- Separates glue from the air drive of a glue gun, with an oil-filled room between two needle seals.
- Datum: its front end, z rearward.
- Housing: two blocks that meet at z 20, the rear one pushed on over the sleeve's rear end. 16 mm bore to z 20; 18 mm from z 20 to 43.5; 16 mm to z 50, where a step with a 13 mm opening supports it. A 12 mm bush in that opening, its front end at z 50, keeps the rear seal and its back-up ring in.
- Oil ports: two 4 mm holes in the 18 mm bore at z 40.5, one above and one at the side.
- Needle: 3.96 mm, stroke 3 mm.
- Seals: two, 4 x 10 x 4 mm, each with a 1.5 mm back-up ring; one at each end.
- Needle guide: 9 mm outside, 6 mm long, standing in the oil, front end at z 14; four slots along its bore let the oil through.
- Front end sees glue at 315 bar, which hardens in moist air. The oil is unpressurised.
- O-rings must not be cut by the ports on the way in.
- 400 a year.

Glue at 315 bar pushes about 6 kN onto the front end, so the sleeve is 303 stainless and rests with the outer part of its rear rim on the housing's step.

Each end has a 10 mm pocket, 5.8 mm deep, for seal and back-up ring. The oil room starts right at the front back-up ring, through a neck of 6 mm. Oil is then 1.5 mm from the seal, and the 3 mm stroke carries the needle's film of glue into it before air can harden it.

Three O-rings seal the outside, at z 9, 34 and 46.5. The middle one sits on an 18 mm belt. The last is on the 16 mm diameter, so it passes the oil ports with about 0.7 mm of clearance and is not cut. A 3 mm cross hole at z 40.5 joins the ports to the inside.

I turn it from both ends, holding the belt in a collet the second time, and drill the cross hole in a jig.

The part in build123d (millimetres):

```python
"""Seal cartridge."""

from build123d import *

GROOVE_W = 2
GROOVE_DEPTH = 1.2
SLIP = 0.04  # off the shaft in a sliding fit
END_PLAY = 0.3  # behind what is trapped in a bore, so that the joint faces close first
LEAD_IN = 0.5
BODY = 65
EDGE = 0.4
CARTRIDGE_D = 16
CARTRIDGE_Y = 58
CARTRIDGE_L = 50
CARTRIDGE_GROOVES = (9, 46.5)
BELT_D = 18
BELT_FROM = 22
BELT_TO = 38
BELT_GROOVE = 34
OIL_HOLE = 3
LIP_D, LIP_L, BACKUP_L = 10, 4, 1.5
WASH_NECK_D, WASH_NECK_L, WASH_D, WASH_END = 6, 1.5, 8, 14
SEAL_POCKET = LIP_L + BACKUP_L + END_PLAY
OIL_Y = 98.5
GUIDE_D = 9
GUIDE_L = 6
GUIDE_WAY = 9.2
IN_FACE = (Align.CENTER, Align.CENTER, Align.MAX)
UP = (0, 0, 1)
DOWN = (0, 0, -1)
NEAR = (1, 0, 0)


def facing(way, at, turn=0):
    """A place whose z points along way."""
    return Location(Plane(at, x_dir=(0, 1, 0) if way[0] else (1, 0, 0), z_dir=way)) * Rot(0, 0, turn)


def holes(way, points, steps, mouth=0):
    """Stepped holes in the face that looks along way; mouth is their chamfer."""
    with Locations(*[facing(way, at) for at in points]):
        for d, depth in steps:
            Cylinder(d / 2, depth, align=IN_FACE, mode=Mode.SUBTRACT)
        if mouth:
            Cone(steps[0][0] / 2, steps[0][0] / 2 + mouth, mouth, align=IN_FACE, mode=Mode.SUBTRACT)


def half_section(points, plane=Plane.XZ):
    """The outline (radius, z) of a turned piece."""
    with BuildSketch(plane) as sketch:
        with BuildLine():
            Polyline(*points, close=True)
        make_face()
    return sketch.sketch


def groove(z, root_d, width=GROOVE_W):
    """A groove round a turned piece."""
    revolve(half_section([(root_d / 2, z - width / 2), (BODY, z - width / 2), (BODY, z + width / 2), (root_d / 2, z + width / 2)]), Axis.Z, mode=Mode.SUBTRACT)


def shaft_r(d):
    return (d - SLIP) / 2


def ring_root(bore):
    """The groove's root diameter for an O-ring that seals in that bore."""
    return bore - 2 * GROOVE_DEPTH


def guide_seat(depth):
    """The steps of a deep seat for a needle guide: its free way in, and the length that grips it."""
    return [(GUIDE_WAY, depth - GUIDE_L), (GUIDE_D, depth)]


CARTRIDGE_R, BELT_R = shaft_r(CARTRIDGE_D), shaft_r(BELT_D)
CARTRIDGE_FRONT = [(CARTRIDGE_R - LEAD_IN, 0), (CARTRIDGE_R, LEAD_IN), (CARTRIDGE_R, BELT_FROM - 1), (BELT_R, BELT_FROM)]
CARTRIDGE_REAR = [(BELT_R, BELT_TO - LEAD_IN), (BELT_R - LEAD_IN, BELT_TO), (CARTRIDGE_R, BELT_TO), (CARTRIDGE_R, CARTRIDGE_L - 0.3), (CARTRIDGE_R - 0.3, CARTRIDGE_L)]

with BuildPart() as part:
    revolve(half_section([(0, 0), *CARTRIDGE_FRONT, *CARTRIDGE_REAR, (0, CARTRIDGE_L)]), Axis.Z)
    for z in CARTRIDGE_GROOVES:
        groove(z, ring_root(CARTRIDGE_D))
    groove(BELT_GROOVE, ring_root(BELT_D))
    holes(DOWN, [(0, 0, 0)], [(LIP_D, SEAL_POCKET), (WASH_NECK_D, CARTRIDGE_L)], EDGE)
    # From the dry end: the second seal's pocket, the oil chamber, the guide's seat and the wash room
    holes(UP, [(0, 0, CARTRIDGE_L)], [(LIP_D, SEAL_POCKET), *guide_seat(CARTRIDGE_L - WASH_END), (WASH_D, CARTRIDGE_L - SEAL_POCKET - WASH_NECK_L)], EDGE)
    holes(NEAR, [(CARTRIDGE_D / 2, 0, OIL_Y - CARTRIDGE_Y)], [(OIL_HOLE, CARTRIDGE_D)])

result = part.part
```
